The mixer's cover, 10,000 a year, IP42, wiped with ethanol and bleach. Datum: bench, mid-plane, y rearward.

- **Base:** 154 x 210 outline at z 17.3, with a lip 2.5 high, 3.5 in from the edge. Posts end at z 38, at (±43, -40) and (±47, 65); 3.5 mm tapping screws come up through them. At the rear a tab 12.9 wide tops out at z 32.3, widening 3 degrees a side downward.
- **Moving head:** its centre circles 2 mm round (0, 26.5). It comes up through you with radius 18.5. A collar, inside radius 26.2, hangs to z 69.7; the plate's bosses are at z 73.2. Keep 1 mm clear.
- **Controls:** panel plane through (0, -77.4, 39.3), tilted 35 degrees to the front. In it: 7 mm potentiometer bush at the origin, keys at (±30.7, 25.3), 3 mm lamps at (0 and ±18, 26.2). The board lies 12.7 behind, with 2.2 mm screws at (±22, 10) and (±16, -6). A film covers the panel, with a clear one, 43 x 8, behind its lamp holes as their window.

PP stands the wipes, and at this volume a mould pays if it stays simple, so everything is shaped to leave it without slides. Walls are 2.5 mm, the flanks 3.

The head needs an open hole. I make it 43 mm, which leaves 1 mm round the moving parts, and ring it with a dam 5.5 mm high. The dam stands inside the head's collar, 1.2 mm clear at the closest, and overlaps it by 2.5 mm. The rim round it falls outward, and the top drops away round the raised deck to drain.

The panel is tilted, so its holes are upright slots that the mould can form. The board's bosses are square to the panel in front and upright behind. Only their 1.7 mm pilot holes lie aslant, and these are drilled in a jig. A 0.5 mm recess takes the film.

The rear notch leans 3 degrees a side, so the mould's halves can shut along it. Ribs tie the four long screw bosses to the walls.

The model, in build123d:

```python
"""Housing."""

import math
from functools import cache
from itertools import accumulate, pairwise
from build123d import *

SEAM_Z = 17.3
DECK_Z = 66.7
AXIS_Y = 26.5  # motor axis and middle of the deck
WALL, FLANK_WALL, DRAFT = 2.5, 3, 1
FLANK = [(0, -105, 0, -94), (16, -104.5, 12, -93.5), (30, -103, 22, -92), (39, -99.5, 28.5, -89.5), (45, -93, 32.5, -85),
         (49, -83.5, 36, -78), (54.5, -66, 42, -64), (63, -44, 49.5, -44), (70.5, -20, 54.5, -21), (75, 4, 56.5, 3),
         (77, 35, 57.5, 31), (76.5, 62, 57.5, 56), (75.3, 79, 57.5, 71), (74.4, 88.5, 57.3, 79), (72, 93.5, 55.7, 83),
         (67, 96.5, 52, 85), (57, 99, 44, 85.5), (32, 103.3, 24.5, 86), (0, 105, 0, 86.5)]
LEAN = [(12, -0.02), (SEAM_Z, 0), (23, 0.05), (32, 0.31), (43, 0.67), (55, 0.9), (70, 1.04)]
GUTTER = [(-51, 69), (-43, 62.3), (-36, 57.8), (-28, 56.8), (-12, 59.8), (14, 64.3), (38, 65.3), (60, 63.6), (72, 62.4), (80, 63.3), (88, 66), (96, 69)]  # y, z
HUMP = [(19, 39, 101, 103.8), (24.5, 40, 101, 104.2), (57.5, 44, 91, 93.5), (63.5, 49, 84, 84.8)]  # rear swell: z, half width, y at its ends, y in the middle
PANEL_R, SHOULDER_R = 5, 2.5
DECK_W, DECK_FRONT, DECK_BACK, DECK_R, DECK_H, DECK_SLOPE, LABEL_SLOPE = 88, -18.5, 70.3, 3, 13, 31, 38
RIM_D, RIM_H = 58, 2
OPENING_D, DAM_T, DAM_H = 43, 1.5, 5.5  # the dam stands up inside the plate's collar
NOTCH_W = 13.5
NOTCH_Z = 32.6
SOCKET_Y = 101.3
NOTCH_LEAN = 3
CASE_SCREWS = [(s * x, y) for x, y in ((43, -40), (47, 65)) for s in (-1, 1)]
POST_Z = 38  # where the base's posts meet the housing's bosses
PANEL_TILT = 35
PANEL = Plane((0, -77.4, 39.3), x_dir=(1, 0, 0), z_dir=Vector(0, 0, 1).rotate(Axis.X, PANEL_TILT))
RECESS, OVERLAY_R, OVERLAY_FOOT, OVERLAY_HEAD = 0.5, 4, (33.7, -22), (42.2, 36)
KEYS = [(-30.7, 25.3), (30.7, 25.3)]
KEY_H, KEY_GAP, KEY_HOLE = 12, 0.2, 11  # the gap under the film takes up the switch's and the bosses' tolerance
LAMP_Y = 26.2
LAMPS = [(x, LAMP_Y) for x in (-18, 0, 18)]
FILM_W = 43
FILM_H = 8
FILM_SINK = 0.3
PANEL_BOARD_DEPTH = RECESS + KEY_GAP + KEY_H
PANEL_BOSS = 4.4
PANEL_PILOT = 1.7
PANEL_PILOT_DEPTH = 9
PANEL_SCREWS = [(s * x, y) for x, y in ((22, 10), (16, -6)) for s in (-1, 1)]
FILM_R = 1
FLIP = Rot(X=180)
UP = (Align.CENTER, Align.CENTER, Align.MIN)
DOWN = (Align.CENTER, Align.CENTER, Align.MAX)


def slope(angle):
    return math.tan(math.radians(angle))


def on_panel(x, y, z=0):
    return PANEL.from_local_coords((x, y, z))


def peg(d, h, draft=DRAFT, mode=Mode.ADD):
    """A drafted round, d across at its tip, which stands h above its root (below it, if h is negative)."""
    root = d / 2 + abs(h) * slope(draft)
    return Cone(root, d / 2, h, align=UP, mode=mode) if h > 0 else Cone(d / 2, root, -h, align=DOWN, mode=mode)


def turned(*points, mode=Mode.ADD):
    """Revolves an outline of (r, z) points about Z."""
    return add(Solid.revolve(Face(Wire.make_polygon([(r, 0, z) for r, z in points])), 360, Axis.Z), mode=mode)


def drilled(d, depth):
    """A blind hole, down from z = 0, that ends in the drill's point."""
    turned((0, 0), (d / 2, 0), (d / 2, -depth), (0, -depth - d / 2 * slope(31)), mode=Mode.SUBTRACT)


def outline(z, lean=0, inset=0):
    """The body in plan at height z."""
    mirrored = lambda half: [Vector(-p.X, p.Y) for p in half[:0:-1]] + half[:-1]
    seam = mirrored([Vector(row[:2]) for row in FLANK])
    knots = [0, *accumulate((b - a).length for a, b in pairwise(seam + seam[:1]))]
    ring = [p + (q - p) * lean for p, q in zip(seam, mirrored([Vector(row[2:]) for row in FLANK]))]
    edge = Edge.make_spline(ring, periodic=True, parameters=knots)
    ring = [p + edge.tangent_at(p).rotate(Axis.Z, 90) * inset + Vector(0, 0, z) for p in ring]
    return Face(Wire([Edge.make_spline(ring, periodic=True, parameters=knots)]))


def hump_section(z, half, y_end, y_mid, inset):
    a = Vector(half - inset / 3, y_end - inset, z)
    b = a + Vector(1, -1) * min(8, DECK_Z - z - 2)
    left = lambda p: Vector(-p.X, p.Y, p.Z)
    return Face(Wire([Edge.make_three_point_arc(a, (0, y_mid - inset, z), left(a)), *Wire.make_polygon([left(a), left(b), b, a], close=False).edges()]))


@cache
def form(depth=0):
    """The housing as a solid: depth 0 is its outside, 1 its inside."""
    wall, inset = depth * WALL, depth * FLANK_WALL
    with BuildPart() as body:
        loft([outline(z, lean, inset) for z, lean in LEAN])
        split(bisect_by=PANEL.offset(-wall), keep=Keep.BOTTOM)
        if not depth:
            fillet(body.faces().filter_by(PANEL)[0].edges().filter_by(GeomType.LINE, reverse=True), PANEL_R)
        with BuildPart(mode=Mode.ADD if depth else Mode.PRIVATE) as hump:
            loft([hump_section(z - wall * (z > POST_Z) * 0.8, *row, inset) for z, *row in HUMP], ruled=True)
            if not depth:
                rear = hump.faces().filter_by(lambda face: abs(face.center().X) < 1 and face.normal_at().Y > 0.3)
                fillet(rear.edges().filter_by(lambda edge: edge.geom_type != GeomType.CIRCLE or POST_Z < edge.center().Z < HUMP[-1][0] - 1), SHOULDER_R)
        with BuildSketch(Plane.YZ.offset(-80)):
            with BuildLine():
                crest = Spline([(y, z - wall) for y, z in GUTTER])
                Polyline(crest @ 1, (GUTTER[-1][0], 80), (GUTTER[0][0], 80), crest @ 0)
            make_face()
        extrude(amount=160, mode=Mode.SUBTRACT)
        if not depth:
            fillet(body.faces().filter_by(GeomType.EXTRUSION)[0].edges(), SHOULDER_R)
            add(hump.part)
        for drop in (0, DECK_H):
            spread = drop * slope(DECK_SLOPE) - 0.55 * wall
            front, back = DECK_FRONT - drop * slope(LABEL_SLOPE) + 0.5 * wall, DECK_BACK + spread
            with BuildSketch(Plane((0, (front + back) / 2, DECK_Z - wall - drop))):
                RectangleRounded(DECK_W + 2 * spread, back - front, DECK_R + spread / 3)
        loft(ruled=True)
        if not depth:
            fillet(body.faces().filter_by(Plane.XY).sort_by(Axis.Z)[-1].edges(), 1.5)
    return body.part


@cache
def overlay_face(grow=0):
    (x0, y0), (x1, y1) = ((x + grow, y + math.copysign(grow, y)) for x, y in (OVERLAY_FOOT, OVERLAY_HEAD))
    with BuildSketch() as face:
        with BuildLine():
            Polyline((-x1, y1), (-x0, y0), (x0, y0), (x1, y1))
            ThreePointArc((x1, y1), (0, y1 + 1), (-x1, y1))
        make_face()
        fillet(face.vertices(), OVERLAY_R + grow)
    return face.sketch


def socket_notch():
    with BuildPart() as notch:
        with BuildSketch(Plane.XZ.offset(-SOCKET_Y + 8)):
            height = NOTCH_Z - SEAM_Z + 1
            with Locations((0, NOTCH_Z)):
                Trapezoid(NOTCH_W + 2 * height * slope(NOTCH_LEAN), height, 90 - NOTCH_LEAN, align=(Align.CENTER, Align.MAX))
        extrude(amount=-15)
    return notch.part


@cache
def housing_moulding():
    with BuildPart() as panel_bosses:  # square to the panel in front, upright behind, so that they leave the core
        reach = PANEL_BOARD_DEPTH - WALL
        run = reach * slope(PANEL_TILT + DRAFT)
        for x, y in PANEL_SCREWS:
            with BuildSketch(Plane(on_panel(x, y + 0.5, -PANEL_BOARD_DEPTH), PANEL.x_dir, PANEL.z_dir)):
                SlotCenterToCenter(1, PANEL_BOSS - 0.3, rotation=90)
            with BuildSketch(Plane(on_panel(x, y + 0.5 + run / 2, -WALL), PANEL.x_dir, PANEL.z_dir)):
                SlotCenterToCenter(1 + run, PANEL_BOSS, rotation=90)
            loft(ruled=True)
    with BuildPart() as bosses:
        for x, y in CASE_SCREWS:
            with Locations((x, y, DECK_Z)):
                peg(7.6, POST_Z - DECK_Z, 0.5)
            with BuildSketch(Plane((x + math.copysign(11, x), y, POST_Z + 1))):
                Rectangle(17, 1.4)
            extrude(amount=DECK_Z - POST_Z, taper=-0.5)
            with Locations((x, y, POST_Z)):  # for 3.5 tapping screws
                peg(2.2, DECK_Z - POST_Z, 0.5, Mode.SUBTRACT)
        add(form(0.5), mode=Mode.INTERSECT)
    with BuildPart() as housing:
        add(form())
        split(bisect_by=Plane.XY.offset(SEAM_Z))
        add(form(1), mode=Mode.SUBTRACT)
        add(bosses.part)
        # Raised rim, which falls outward, and the dam round the drive opening
        rim, bore = RIM_D / 2, OPENING_D / 2
        with Locations((0, AXIS_Y, DECK_Z)):
            turned((0, 0), (rim, 0), (rim - 0.7, RIM_H - 0.5), (bore + DAM_T, RIM_H), (bore + DAM_T - 0.1, DAM_H), (0, DAM_H))
            turned((0, -WALL), (rim - 2, -WALL), (rim - 3, RIM_H - WALL - 0.3), (bore + 0.1, RIM_H - WALL), (bore, DAM_H), (0, DAM_H), mode=Mode.SUBTRACT)
        add(socket_notch(), mode=Mode.SUBTRACT)
        # Panel: recesses for overlay and lamp window, board bosses, holes for potentiometer, keys and lamps
        loft([PANEL.offset(-RECESS) * overlay_face(0.2), PANEL.offset(RECESS) * overlay_face(1.2)], ruled=True, mode=Mode.SUBTRACT)
        with BuildSketch(Plane(on_panel(0, LAMP_Y, -RECESS - FILM_SINK), PANEL.x_dir, PANEL.z_dir)):
            RectangleRounded(FILM_W + 0.6, FILM_H + 0.6, FILM_R)
        extrude(amount=FILM_SINK, taper=-45, mode=Mode.SUBTRACT)
        add(panel_bosses.part)
        for d, places, drop in ((7.3, [(0, 0)], 1.05), (KEY_HOLE, KEYS, 1.75), (3.6, LAMPS, 1.05)):  # upright slots, so that the mould needs no slide
            with BuildSketch(PANEL.offset(-WALL - 0.5)):
                with Locations(*[(x, y - drop) for x, y in places]):
                    SlotOverall(d + 1.5, d, rotation=90)
            extrude(amount=WALL + 2, dir=(0, 0, 1), mode=Mode.SUBTRACT)
    return housing.part


@cache
def make_housing():
    with BuildPart() as housing:
        add(housing_moulding())
        with Locations(PANEL.offset(-PANEL_BOARD_DEPTH)), Locations(*[Pos(x, y) * FLIP for x, y in PANEL_SCREWS]):  # drilled, as they lie aslant in the mould
            drilled(PANEL_PILOT, PANEL_PILOT_DEPTH)
    return housing.part


result = make_housing()
```
